We need the housing that holds one joint's drive in a robot arm and joins it to the upper arm. One pattern has to serve both ends of that arm: 80 a year.

Along the joint's axis from the open output end: a shaft seal 112 across sits from 2 to 8. The gear is 110 across and is drawn against a shoulder at 40 by twelve M4 x 35 screws on a 102 circle, with 27 mm clamped. A motor 91 across passes the shoulder, and 3 mm leads run up beside it. A cap closes the rear on a face slanted 10°, crossing the axis at 114, with three M3 screws on a 104 circle.

The arm's axis crosses at 61. Its end face is 70 from the joint's axis, with an 81 mm spigot, eight M5 screws on a 94 circle and a 4 mm dowel on the same circle. The next link is 115 across. Peak torque is 200 Nm, in damp air.

The shape is a barrel with a side branch, hollow throughout. Cut from solid it would be mostly chips, and 80 a year don't pay for a die, so it is sand-cast in A356. The seats are then milled from 2 mm of stock, 3 at the seal, and the outside is painted.

The barrel is 117 across, 1 mm proud of the next link all round, with 4.5 mm walls round the motor. The wall thins to 2.5 at the seal, which carries no torque. The gear's shoulder is a ring 14 deep with a 94 mm bore: the motor passes, and the M4 threads get 9.4 mm. Behind it the inside opens to 108 for the leads, with three ribs that take the cap's screws.

The branch is 106 across. Its face has a pilot bore 81 wide and 6 deep, a reamed dowel hole and M5 threads 9.5 deep. At 200 Nm the most loaded screw sees 2 × 200 / (8 × 0.047) = 1.1 kN, well below an M5's preload.

The part in build123d (millimetres):

```python
"""Link housing. At both ends of the upper arm."""

import math
from types import SimpleNamespace
from build123d import *

def sin(degrees):
    return math.sin(math.radians(degrees))


def cos(degrees):
    return math.cos(math.radians(degrees))


def tan(degrees):
    return math.tan(math.radians(degrees))


PITCH = {2: 0.4, 3: 0.5, 4: 0.7, 5: 0.8, 6: 1.0, 8: 1.25, 10: 1.5, 12: 1.0, 20: 1.0}  # M12 and M20 are fine, for sockets
PLAY = 0.03  # a side, on pilots and bonded seats
GRIP = 0.015
BAND_STEP = 1.5
BAND_SCREW_SHIFT = 5  # degrees, for one of the screws that join the gear's hub to the next link; this housing has none of them
ZERO_MARK = 3.5
CREASE, CREASE_SLANT = 0.8, 12  # the step round each barrel near its output end, which falls toward the branch
SEAM_SLANT = 10
CAP_SCREW_ANGLES = (60, 180, 300)
PILLAR = 12
READER_FLANGE = 2
BOARD_T = 1.6
SPRING_ROOM = 1.2
BEARING_PLATE, BEARING_NIP = 2.5, 0.04  # clamps the rear bearing's flange, which stands so far out of the motor can
MOTOR_RING, OUTPUT_RING, AIR_GAP, FLAT_DEPTH = 4, 2, 0.5, 0.8  # encoders, and the flat on the rotor shaft
TUBE_GRIP = 6
TUBE_NUT = 5


def joint_size(**sizes):
    """One size of joint module, in radii and heights, but with bearings, seals and circlip in diameters and widths; z runs from the output end to the cap."""
    j = SimpleNamespace(**sizes)
    j.branch = j.radius - 1
    j.lip = j.branch - BAND_STEP
    j.race_from = j.spline_top + 1
    j.adapter = j.race_top + j.hat
    j.can = j.adapter + j.plate
    j.ledge = j.can + j.plate
    j.ledge_top = j.ledge + j.ledge_length
    j.front_bearing = j.can - j.bearing[2]
    j.spring = j.front_bearing - SPRING_ROOM
    j.shaft_seal_to = j.spring - 0.5
    j.boss_from = j.shaft_seal_to - j.shaft_seal[2] - 1
    j.pocket = 1 - j.nose_seal[2]
    j.hub_floor = j.pocket - TUBE_GRIP
    j.stator_from = j.can + 2
    j.stack_from = j.stator_from + j.end_turns
    j.stack_to = j.stack_from + j.stack
    j.rear_bearing = j.stack_to + j.end_turns + 1.5
    j.bearing_to = j.rear_bearing + j.bearing[2]
    j.can_to, j.brake_from = j.bearing_to - BEARING_NIP, j.bearing_to + BEARING_PLATE
    j.disc_from, j.flat_from = j.brake_from + 0.5, j.brake_from + 1.5
    j.brake_to = j.brake_from + j.brake_length
    j.board = j.brake_to + READER_FLANGE + PILLAR
    j.outer_socket, j.socket_z = j.board_radius - 2, j.board + BOARD_T + 2.5
    j.cable_way, j.core_pitch = (j.can_radius + j.radius - j.wall) / 2 + 0.5, j.core + 0.3
    j.journal, j.tube = j.bearing[0] / 2, j.tube_bearing[0] / 2
    j.flat = j.journal - 0.5 - FLAT_DEPTH
    j.shaft_from, j.wave_from, j.motor_ring = j.pocket + 0.5, 2.5, j.brake_to + AIR_GAP
    j.shaft_to = j.motor_ring + MOTOR_RING
    j.output_ring = j.shaft_to + AIR_GAP
    j.reader_head = j.output_ring + OUTPUT_RING + AIR_GAP
    j.tube_from, j.tube_to = j.hub_floor - TUBE_NUT - 1, j.reader_head + j.tube_bearing[2] + 0.5
    j.notch_from = j.stack_to + j.end_turns / 2 - 1
    j.screw_angles = [360 / j.screws * (k + 0.5) for k in range(j.screws)]
    j.hub_angles = [j.hub_turn + 360 / j.hub_screws * k for k in range(j.hub_screws)]
    j.band_angles = [j.screw_angles[0] + BAND_SCREW_SHIFT, *j.screw_angles[1:]]
    return j


LARGE = joint_size(name="Large", radius=58.5, wall=4.5, centre=61, length=141, seam=114, cap_edge=6, cap_circle=52, blend=6, crease=22,
                   spigot=52, hub_hollow=32, web=5, screws=12, hub_screws=16, hub_turn=11.25, screw=4, gear_screw_length=35, hub_screw_length=16,
                   gear=55, gear_circle=51, spline=42.5, spline_circle=38.5, spline_top=12, cup=31.5, race=44, race_top=31, hat=3,
                   plate=3, ledge_bore=47, ledge_length=14, bearing=(25, 37, 7), stator=42.5, stator_bore=26, stack=26, end_turns=6, can_radius=45.5,
                   bearing_flange=(40, 1.5), circlip=(23.9, 1.3, 1.2, 3, 4.4),
                   rotor_seat=14, shaft_bore=9, tube_body=8.5, tube_bore=6, tube_bearing=(15, 21, 4), tube_nut=19,
                   hub_seal=(100, 112, 6), hub_seal_at=2, shaft_seal=(25, 32, 4), nose_seal=(22, 28, 4),
                   brake=40, brake_length=18, brake_circle=35, board_radius=43, board_hole=4.5, bus_socket=41, bus_holes=20, bus_drill=3, core=3, phase=1.8, notch=6)
CAST_STOCK = 2
LINK_FACE, LINK_BRANCH, LINK_PILOT, LINK_PILOT_DEPTH, LINK_CIRCLE = 70, 53, 40.5, 6, 47
LINK_ANGLES = [45 * (k + 0.5) for k in range(8)]
COLLAR_DOWEL = (4, 12)


def outline(*points):
    """A face through these corners; a third number rounds that corner, or chamfers it if negative."""
    corners, ends = [Vector(*p[:2]) for p in points], []
    for k, at in enumerate(corners):
        size = points[k][2] if len(points[k]) > 2 else 0
        a, b = (corners[k - 1] - at).normalized(), (corners[(k + 1) % len(corners)] - at).normalized()
        half = a.get_angle(b) / 2
        back = size / tan(half) if size > 0 else -size
        ends.append((at + a * back, at + (a + b).normalized() * size * (1 / sin(half) - 1) if size > 0 else None, at + b * back))
    with BuildSketch() as sketch:
        with BuildLine():
            for k, (start, crown, end) in enumerate(ends):
                if (start - ends[k - 1][2]).length > 1e-6:
                    Line(ends[k - 1][2], start)
                if crown is not None:
                    ThreePointArc(start, crown, end)
                elif (end - start).length > 1e-6:
                    Line(start, end)
        make_face()
    return sketch.sketch


def oblong(x0, y0, x1, y1, corner=0):
    return outline((x0, y0, corner), (x1, y0, corner), (x1, y1, corner), (x0, y1, corner))


def turned(*profile, at=Location(), mode=Mode.ADD):
    """Revolves a profile of radii and heights about the z axis of a place."""
    plane = Plane(at)
    revolve(at * (Plane.XZ * outline(*profile)), Axis(plane.origin, plane.z_dir), mode=mode)


def ring(bore, radius, z0, z1, edge=0, **how):
    turned((bore, z0), (radius, z0, -edge), (radius, z1, -edge), (bore, z1), **how)


def block(x0, y0, z0, x1, y1, z1, corner=0, mode=Mode.ADD):
    extrude(Pos(0, 0, z0) * oblong(x0, y0, x1, y1, corner), z1 - z0, mode=mode)


def around(radius, angles, z=0):
    return [Pos(radius * cos(a), radius * sin(a), z) for a in angles]


FLIP = Rot(180, 0, 0)


def flipped(places):
    return [p * FLIP for p in places]


def holes(profile, places):
    """Cuts a hole of this profile (radii and depths) at each place, down its z axis."""
    with BuildPart() as cutter:
        turned((0, -profile[0][1]), *[(r, -depth) for r, depth in profile], *([(0, -profile[-1][1])] if profile[-1][0] else []))
    with Locations(*places):
        add(cutter.part, mode=Mode.SUBTRACT)


def tapped(d, depth, above=0):
    """A blind thread, and the tap drill's run-out under it."""
    core, end = (d - PITCH[d]) / 2, depth + 3 * PITCH[d]
    return [(d / 2, -above), (d / 2, depth), (core, depth), (core, end), (0, end + core / tan(70))]


def drilled(d, depth, above=0):
    return [(d / 2, -above), (d / 2, depth), (0, depth + d / 2 / tan(70))]


def reamed(d, depth, run_out=1):
    """A blind hole for a dowel, and the drill's run-out under it."""
    core, end = round(d - 0.2, 1) / 2, depth + run_out
    return [(d / 2, 0), (d / 2, depth), (core, depth), (core, end), (0, end + core / tan(70))]


def seam(j):
    """The slanted face on which the cap sits."""
    return Pos(0, 0, j.seam) * Rot(0, -SEAM_SLANT, 0)


def cap_screws(j, above):
    return [Pos(j.cap_circle * cos(a), j.cap_circle * sin(a), j.seam + j.cap_circle * cos(a) * tan(SEAM_SLANT) + above) for a in CAP_SCREW_ANGLES]


def branch_end(j, mouth):
    return Pos(mouth, 0, j.centre) * Rot(0, 90, 0)


def housing_skin(j, branch, mouth, top):
    with BuildPart() as part:
        ring(0, j.radius, -10, top)
        ring(0, branch, -mouth, 0, at=branch_end(j, mouth) * Rot(0, 0, 180))
        fillet([e for e in part.edges() if e.geom_type == GeomType.BSPLINE], j.blend)
        for z, radius in ((j.crease - 1.5, j.radius - 0.4), (j.crease, j.radius + CREASE), (1.8 * j.crease, j.radius - 0.4)):
            with BuildSketch(Plane(Pos(0, 0, z) * Rot(0, CREASE_SLANT, 0))):
                Ellipse(radius / cos(CREASE_SLANT), radius)
        loft(ruled=True)
    return part.part


def housing_room(j, bore, mouth, z0, z1):
    """The hollow as cast: the gear's end, the ledge, the motor's room with three ribs, and the branch."""
    inside, rib = j.radius - j.wall, j.cap_circle - j.ledge_bore
    with BuildPart() as pocket:
        ring(0, bore, -mouth, 0, at=branch_end(j, mouth))
        ring(0, j.radius, -20, j.ledge_top, mode=Mode.SUBTRACT)
        block(-1, -j.radius, -20, 0.74 * j.radius, j.radius, j.ledge_top, mode=Mode.SUBTRACT)
    with BuildPart() as part:
        turned((0, z0), (j.gear - CAST_STOCK, z0), (j.gear - CAST_STOCK, j.ledge - CAST_STOCK), (j.ledge_bore, j.ledge - CAST_STOCK),
               (j.ledge_bore, j.ledge_top), (inside, j.ledge_top), (inside, z1), (0, z1))
        add(pocket.part)
        for a in CAP_SCREW_ANGLES:
            extrude(Rot(0, 0, a) * Pos(0, 0, j.ledge_top) * outline((j.ledge_bore + 0.3, -rib, rib - 1), (j.radius - 1, -rib - 2),
                                                                    (j.radius - 1, rib + 2), (j.ledge_bore + 0.3, rib, rib - 1)),
                    z1 - j.ledge_top, mode=Mode.SUBTRACT)
    return part.part


def housing(j, branch, bore, mouth):
    """A joint's barrel and branch, with the seats of gear and seal, the cap's seam and the zero mark machined."""
    seal, shoulder = j.hub_seal[1] / 2, j.hub_seal_at + j.hub_seal[2]
    with BuildPart() as part:
        add(housing_skin(j, branch, mouth, j.length))
        add(housing_room(j, bore, mouth + 1, -11, j.length + 1), mode=Mode.SUBTRACT)
        split(bisect_by=Plane.XY, keep=Keep.TOP)
        split(bisect_by=Plane(seam(j)), keep=Keep.BOTTOM)
        turned((0, 0), (seal + 0.6, 0), (seal, 0.6), (seal, shoulder), (j.gear + PLAY, shoulder), (j.gear + PLAY, j.ledge), (0, j.ledge), mode=Mode.SUBTRACT)
        holes(drilled(ZERO_MARK, 2.5, 0.5), [Pos(j.radius + j.blend + 2, 0, j.centre + branch)])
        holes(tapped(j.screw, j.gear_screw_length - (j.ledge - j.race_from) + 2 * PITCH[j.screw]), flipped(around(j.gear_circle, j.screw_angles, j.ledge)))
        holes(tapped(3, 7.5, 1), cap_screws(j, 0))
    return part.part


LINK_BRANCH_SIZES = (LARGE, LINK_BRANCH, LINK_PILOT - CAST_STOCK, LINK_FACE)
LINK_DOWEL = Pos(LINK_CIRCLE, 0, 0)

face = branch_end(LARGE, LINK_FACE)
with BuildPart() as part:
    add(housing(*LINK_BRANCH_SIZES))
    turned((0, 0), (LINK_PILOT + 0.6, 0), (LINK_PILOT, -0.6), (LINK_PILOT, -LINK_PILOT_DEPTH), (0, -LINK_PILOT_DEPTH), at=face, mode=Mode.SUBTRACT)
    holes(tapped(5, 9.5), [face * p for p in around(LINK_CIRCLE, LINK_ANGLES)])
    holes(reamed(COLLAR_DOWEL[0] - 2 * GRIP, COLLAR_DOWEL[1] / 2), [face * LINK_DOWEL])

result = part.part
```
